Background: a camera unit stands on a round metal collar that rises through a robot's roof. A two-piece cover closes the roof round it; this is the rear piece.

Datum: the collar's axis, and the top of a rubber band on the roof.

- The collar is 124 mm across and must not be touched.
- The front piece meets this one in the upright plane through the axis, and is bonded to it on both sides of the collar.
- The rubber band carries the lower edge. It runs straight back on both sides, then round a half circle centred 35 mm behind the axis, and covers radii from 80 to 91 mm. The edge is bonded there, pressed 1 mm in.
- A fixed flange lies 24 mm above the band. A foam ring, 125 to 136 mm across, needs a flat seat 4 mm below it.
- Sun, rain and an occasional hand; no other load.
- 150 a year, with cheap tooling.

This is a weather cover with almost no load, so I vacuum form it from 3 mm ASA, which stands sunlight. One simple mould suits 150 a year.

The foam ring's seat puts the top 20 mm above the band. With the 1 mm of press, the piece is 21 mm high. The top is 80 mm in radius and its wall leans out by 25°, so the foot reaches 89.8 mm and lands wholly on the rubber. The lean also releases the piece from its mould and sheds rain. A 12 mm radius joins wall and top; it keeps the sheet from thinning at the edge, and leaves the top flat beyond the foam's 68 mm radius.

The router trims the foot, the joint face and a half hole of 126 mm, which stays 1 mm clear of the collar. The foam covers that gap.

The part in FreeCAD (millimetres):

```python
"""Pedestal tail. The collar's axis stands at x = 0, y = 100, and the rubber band's top lies at z = 568; y points to the rear."""

import math
import FreeCAD as App
import Part
from FreeCAD import Vector

PZ = Vector(0, 0, 1)
PED_Y = 70
PED_RUN = 130
CAP_T, CAP_R, CAP_Z, CAP_LEAN, BAND_Z = 3, 80, 588, 25, 567
PAN_Y = 100
COLLAR_D = 124


def tan(degrees):
    return math.tan(math.radians(degrees))


def sin(degrees):
    return math.sin(math.radians(degrees))


def cos(degrees):
    return math.cos(math.radians(degrees))


def cap_body(inset=0.0):
    """The rear of a raised stadium, from PAN_Y on, whose wall leans outward below, set in all round by inset."""
    y = PED_Y + PED_RUN / 2
    z = CAP_Z - inset
    radius = 12 - inset
    top = CAP_R - inset * (1 - sin(CAP_LEAN)) / cos(CAP_LEAN)
    arc_x = top - radius * tan((90 - CAP_LEAN) / 2)

    def on_arc(angle):
        return Vector(arc_x + radius * cos(angle), y, z - radius + radius * sin(angle))

    foot = Vector(top + (z - BAND_Z) * tan(CAP_LEAN), y, BAND_Z)
    rounding = Part.Arc(on_arc(CAP_LEAN), on_arc((90 + CAP_LEAN) / 2), on_arc(90)).toShape()
    lines = Part.makePolygon([on_arc(90), Vector(0, y, z), Vector(0, y, BAND_Z), foot, on_arc(CAP_LEAN)])
    half = Part.Face(Part.Wire([rounding] + lines.Edges))

    end = half.revolve(Vector(0, y, 0), PZ, 180)
    right = half.extrude(Vector(0, PAN_Y - y, 0))
    left = right.mirror(Vector(0, 0, 0), Vector(1, 0, 0))
    return end.multiFuse([right, left]).removeSplitter()


cap = cap_body().cut(cap_body(CAP_T))
cap = cap.cut(Part.makeCylinder((COLLAR_D + 2) / 2, 16, Vector(0, PAN_Y, CAP_Z - 8)))

result = cap.removeSplitter()
Part.show(result)
```
